In a hollow robot joint this tube carries the output's angle back to a sensor at the far end and shields the wires inside from the motor shaft. Two per arm, 8,000 a year. Heights count from its foot.

- Foot: fixed in a 19.11 mm bore of the output flange, from 0 to 14.5 mm.
- Motor shaft round it: bore 19.84 mm from 15.5 to 121 mm, turning at up to 2,020 rpm.
- Steel-backed plain bush in that shaft: 18 mm bore, 121 to 131 mm. It centres the tube and closes by up to 0.03 mm when pressed in.
- Steel encoder ring: 17 mm H6 bore, 4 mm thick, its lower face at 137 mm. It must not creep, yet must come off for repair.
- Wires with plugs up to 6.5 mm pass through, one after another.
- 0 °C to about 80 °C.

The bush and the encoder ring are steel, so the tube is too: 42CrMo4, turned, with neck and ring seat ground. All three then grow alike, and play and press hold at any temperature.

The body is 19.05 mm across, which leaves 0.4 mm a side to the spinning shaft, and its 14.8 mm bore passes the plugs easily. The foot is bonded into the flange while the bush keeps the far end central.

From 120 mm the neck is 17.92 mm across. That is 0.08 mm of play in the bush, about 0.05 mm once the bush has closed. At 137 mm a shoulder stops the encoder ring. Its seat is 17.029 mm, at least 0.012 mm tight. Above it lies a groove for a standard 17 mm circlip, so the ring cannot walk off but can still be pulled. The wall under the groove is only 0.7 mm, the thinnest place, but it carries no more than the clip. The tube ends at 143.1 mm.

The model, in CadQuery:

```python
"""Large cable tube."""

import cadquery as cq

PLAY = 0.02  # a side, off a spigot; some take half or twice as much
R6 = {10: 0.024, 18: 0.029, 30: 0.035}  # ISO 286, up to that size: the middle of r6
CLIP_GROOVE = {10: 9.6, 13: 12.4, 17: 16.2}
CLIP_GROOVE_W = 1.1
CLIP_LAND = 1
GUIDE_L = 10
GUIDE_PLAY = 0.08
BEARING_W, BEARING_RELIEF, SEAL_W = 7, 0.5, 4
GUARD_H = 13  # the rear plate's wall round the brake: it guides the pin and carries the read heads
RING_H = 4
READER_H = 5

out, spigot, flange_t, gear_l = 88, 8, 12, 42
stack, winding, plate_t = 31, 6, 6
tube, guide = (19.05, 2.11), 18

face_z = -out + flange_t
end_z = -out - spigot
seat_z = face_z + gear_l
front_z = seat_z + SEAL_W + 1 + BEARING_RELIEF
stack_z = front_z + BEARING_W + 1.5
pot_z = stack_z + stack + winding + 1
plate_z = pot_z + plate_t
ring_z = plate_z + GUARD_H + 0.5
guide_z = ring_z - 1 - GUIDE_L  # below the motor's encoder ring, whose press would close the bush
clip_z = ring_z + READER_H + RING_H
tube_z = end_z + 1.5
tube_l = clip_z + CLIP_GROOVE_W + CLIP_LAND - tube_z
output_ring_d = guide - 1
output_seat_d = output_ring_d + R6[18]


def cable_tube_outline(stock=0):
    """Steel, so that it grows as bush and encoder ring do. Its ground neck runs in the guide bush, which centres it while the bond at its foot sets;
    above that, the ring is pressed on between a shoulder and a circlip. stock: what is left for grinding."""
    outer, inner = tube[0] / 2, tube[0] / 2 - tube[1]
    neck, neck_z = (guide - GUIDE_PLAY) / 2 + stock, guide_z - 1 - tube_z
    seat, groove, land = output_seat_d / 2 + stock, CLIP_GROOVE[output_ring_d] / 2, output_ring_d / 2 - PLAY
    clip = clip_z - tube_z
    c = 0.3
    return [
        (inner, c), (inner + c, 0), (outer - c, 0), (outer, c),
        (outer, neck_z - 1), (neck, neck_z), (neck, clip - RING_H),
        (seat, clip - RING_H), (seat, clip),
        (groove, clip), (groove, clip + CLIP_GROOVE_W), (land, clip + CLIP_GROOVE_W),
        (land, tube_l - c), (land - c, tube_l), (inner + c, tube_l), (inner, tube_l - c),
    ]


points = cable_tube_outline()

result = cq.Workplane("XZ").polyline(points).close().revolve(360, (0, 0, 0), (0, 1, 0))
```
